- Lid of the computer box on the front of a field robot. It lies level in the rain.
- Datum: middle of the box's rim, z up, mm.
- Rim: 322 × 102 outside, corners of radius 6.
- Opening: 311 × 91. It steps in round four corner posts and two posts at the middle of the long sides; all reach 14 in from the outside, and the middle two are 14 wide.
- Pilot holes for 3.5 mm tapping screws at (±154, ±44) and (0, ±44).
- A 3 mm foam seal lies round the opening in a 2 mm deep groove. The lid must hold it down along its whole length.
- Electronics near the walls reach up to z = −12.
- Ten a year.

A long lid bulges between its screws and lets go of the foam, so stiffness decides its shape. All six posts are used. The middle pair halves the free length from 308 to 154 mm, and for the same push a strip bulges with the fourth power of its length.

Under the 3 mm plate runs a lip, 3 wide and 10 deep. It stiffens the edge, and with 0.4 mm of play in the opening it also centres the lid. It follows the steps round the posts and ends 2 mm above the electronics.

Ten a year don't pay for a mould, so the lid is printed in PA12, where the lip costs no extra tool. Paint seals the surface. The upper edge is rounded to 1.5, and the screw holes are 4 mm.

CAD program (build123d, mm):

```python
"""Top lid."""

from build123d import *

TOP_BOX = (322, 102, 82)
BOX_WALL = 3
BOX_EDGE = 6
BOX_LID_T = 3
LID_LIP, LONG_LID_LIP, LONG_LID = (2, 2.5), (3, 10), 200  # width and depth; a lid over that length has the deep lip, and a screw in the middle of each long side
BOX_LEDGE = 2.5
BOX_POST_IN = 7
UP = (Align.CENTER, Align.CENTER, Align.MIN)


def sized(points, d):
    return [(x, y, d) for x, y in points]


def box_posts(size):
    return [(a * (size[0] / 2 - BOX_POST_IN), b * (size[1] / 2 - BOX_POST_IN)) for a in (-1, 1) for b in (-1, 1)]


def middle_posts(size):
    return [(0, b * (size[1] / 2 - BOX_POST_IN)) for b in (-1, 1) if size[0] > LONG_LID]


SOCKET_HOLE = 20.4


def box_room(size, inset=0):
    post = 2 * (BOX_POST_IN + 4.5 + inset)
    with BuildSketch() as room:
        Rectangle(size[0] - 2 * (BOX_WALL + inset), size[1] - 2 * (BOX_WALL + inset))
        with GridLocations(size[0], size[1], 2, 2):
            RectangleRounded(post, post, 4 + inset, mode=Mode.SUBTRACT)
        if middle_posts(size):
            with GridLocations(1, size[1], 1, 2):
                RectangleRounded(post - 2 * BOX_POST_IN, post, 4 + inset, mode=Mode.SUBTRACT)
    return room.sketch


size = TOP_BOX
sockets = ()

wide, deep = LONG_LID_LIP if middle_posts(size) else LID_LIP
with BuildPart() as lid:
    with BuildSketch():
        RectangleRounded(size[0], size[1], BOX_EDGE)
    extrude(amount=BOX_LID_T)
    fillet(lid.edges().group_by(Axis.Z)[-1], 1.5)
    with BuildSketch():  # a lip inside the box's rim locates and stiffens the lid
        add(box_room(size, BOX_LEDGE + 0.4))
        add(box_room(size, BOX_LEDGE + 0.4 + wide), mode=Mode.SUBTRACT)
    extrude(amount=-deep)
    for x, y, d in sized(box_posts(size) + middle_posts(size), 4) + sized(sockets, SOCKET_HOLE):
        with Locations((x, y)):
            Cylinder(d / 2, BOX_LID_T, align=UP, mode=Mode.SUBTRACT)

result = lid.part
```
